- Carries a small fan motor and forms the floor of the fan's spiral housing.
- Datum: motor's front face, z 0, on its axis; mm.
- Motor hangs below: 24.4 across, boss 6.2×1.5, shaft 2. M1.7 threads at (±8,0), 2.2 deep, for countersunk screws 3 long, heads 3 across.
- Impeller, 38 across, starts at z 2.0; 11,000 rpm, 0.6 mN m, 2 at start.
- Housing above: spiral of four arcs inside, radii 20.6, 22.1, 23.6, 25.1. Its outlet leaves toward −x between y 12 and 25.9, then widens.
- The outlet ends just short of a wall of radius 78.4 about (40,0).
- Three posts, tops at z 0, at (−24.4,−8), (12,−24.4), (12,26.9), take 2.3×8 screws through housing and base.
- Dusty air, room temperature.
- Annual need: 100,000.

The motor's screws settle the plate: they are 3 mm long and the threads 2.2 mm deep. A plate 1.2 mm thick leaves 1.8 mm in the thread, so they grip without bottoming. Their heads are sunk, because the impeller runs only 0.8 mm above the plate.

A ring 3 mm deep under the plate takes the motor's can with 0.1 mm of play all round and centres it; its mouth is flared for assembly.

On top, a rim 0.6 mm high follows the spiral just inside the housing's wall. It sets the housing true to the impeller and covers the joint against leaks. The plate follows the housing's outline, with three ears for the shared screws, and its outlet end is curved to stop about 0.4 mm from the wall. ABS, moulded flat, is stiff enough for this light motor.

CAD program (OpenSCAD, mm):

```openscad
// Fan base. x and y start on the motor's axis; the motor's front face, z 0 in the brief, lies at z 23.3 here.

$fn = 96;
eps = 0.01;

THIN = 1.2;
BODY_R = 80;
CLEAR_D = 2.7;
FAN_X = -40;
FAN_MOTOR_D = 24.4;
FAN_BOSS_D = 6.2;
MOTOR_SCREWS = [[8, 0], [-8, 0]];
MOTOR_SCREW_D = 1.7;
MOTOR_SCREW_HEAD_D = 3;
FAN_BASE_Z = 23.3;
SCROLL_Z = FAN_BASE_Z + THIN;
SCROLL_ROOF_Z = 33;
SCROLL_R = 20.6;
SCROLL_STEP = 1.5;
CUTOFF_Y = 12;
CUTOFF_R = 1.8;
// the outlet widens, at its low-y and its high-y side, and ends 0.4 from the rear wall
FLARE_X = [-24, -22];
FLARE_SLOPE = [0.7, 0.35];
DUCT_END_R = 78.05;
FAN_SCREWS = [[-24.4, -8], [12, -24.4], [12, 26.9]];
REGISTER_H = 0.6;

// How far a drafted wall moves over that height.
function lean(height, angle) = height * tan(angle);

// Points along an arc from angle a to angle b, without its last point.
function arc(c, r, a, b, n = 40) =
    [for (i = [0 : n - 1]) let (t = a + (b - a) * i / n) c + r * [cos(t), sin(t)]];

// Round holes, d across, from z0 up to z1.
module holes(places, d, z0, z1) {
    for (p = places)
        translate([p[0], p[1], z0 - eps])
            cylinder(d = d, h = z1 - z0 + 2 * eps);
}

// Straight holes from z0 down to z1 with a lead-in at z0. Here the lead-in is the countersink of the motor's screws.
module bore(places, d, z0, z1, lead = 0.3) {
    r = d / 2;
    for (p = places)
        translate(p)
            rotate_extrude()
                polygon([
                    [0, z1 - eps], [r, z1 - eps], [r, z0 - lead],
                    [r + lead, z0], [r + lead, z0 + eps], [0, z0 + eps]
                ]);
}

// The spiral of four arcs, and its outlet, which widens toward the rear wall and is drawn on past it.
module scroll_outline(grow = 0, longer = 0) {
    s = SCROLL_STEP / 2;
    r = SCROLL_R + grow;
    end = -BODY_R - FAN_X - longer;

    // The rounded cutoff, between the first arc and the outlet's low-y side
    round_r = CUTOFF_R - grow;
    round_y = CUTOFF_Y - CUTOFF_R;
    round_x = -s - sqrt(pow(r + round_r, 2) - pow(round_y + s, 2));
    round_a = atan2(-s - round_y, -s - round_x);

    side_y = [CUTOFF_Y - grow, s + r + 6 * s];
    knees = [for (i = [0, 1])
        [FLARE_X[i] + grow * (norm([1, FLARE_SLOPE[i]]) - 1) / FLARE_SLOPE[i], side_y[i]]];
    ends = [for (i = [0, 1])
        [end, knees[i][1] + (2 * i - 1) * FLARE_SLOPE[i] * (knees[i][0] - end)]];

    polygon(concat(
        arc([round_x, round_y], round_r, 90, round_a),
        arc([-s, -s], r, 180 + round_a, 180),
        arc([s, -s], r + 2 * s, 180, 270),
        arc([s, s], r + 4 * s, 270, 360),
        arc([-s, s], r + 6 * s, 0, 90),
        [[-s, side_y[1]], knees[1], ends[1], ends[0], knees[0]]
    ));
}

// All that lies inside the outlet's end, which follows the rear wall.
module outlet_slope() {
    low = FAN_BASE_Z - 4;
    top = SCROLL_ROOF_Z + 2;
    translate([-FAN_X, 0, low])
        cylinder(
            r1 = DUCT_END_R + lean(SCROLL_Z - low, 2.1),
            r2 = DUCT_END_R - lean(top - SCROLL_Z, 2.1),
            h = top - low, $fn = 360);
}

module fan_plate() {
    scroll_outline(THIN + 0.1);
    for (p = FAN_SCREWS)
        translate(p)
            rotate(atan2(p[1], p[0]))
                hull() {
                    circle(d = 6);
                    translate([-3, 0]) circle(d = 6);
                }
}

// Register inside the scroll's wall
module register() {
    difference() {
        scroll_outline(-0.1);
        scroll_outline(-1, 1);
    }
}

// The motor's socket
module motor_socket() {
    r = FAN_MOTOR_D / 2 + 0.1;
    low = FAN_BASE_Z - 2;
    rotate_extrude()
        polygon([
            [r, FAN_BASE_Z + eps], [r, low], [r + 0.4, low - 1],
            [r + THIN, low - 1], [r + THIN + 0.1, FAN_BASE_Z],
            [r + THIN + 0.1, FAN_BASE_Z + eps]
        ]);
}

module fan_base() {
    hole = MOTOR_SCREW_D + 0.3;
    difference() {
        union() {
            intersection() {
                union() {
                    translate([0, 0, FAN_BASE_Z])
                        linear_extrude(height = THIN) fan_plate();
                    translate([0, 0, SCROLL_Z - eps])
                        linear_extrude(height = REGISTER_H + eps) register();
                }
                outlet_slope();
            }
            motor_socket();
        }
        holes([[0, 0]], FAN_BOSS_D + 0.3, FAN_BASE_Z, SCROLL_Z);
        holes(FAN_SCREWS, CLEAR_D, FAN_BASE_Z, SCROLL_Z);
        bore(MOTOR_SCREWS, hole, SCROLL_Z, FAN_BASE_Z, (MOTOR_SCREW_HEAD_D - hole) / 2);
    }
}

fan_base();
```
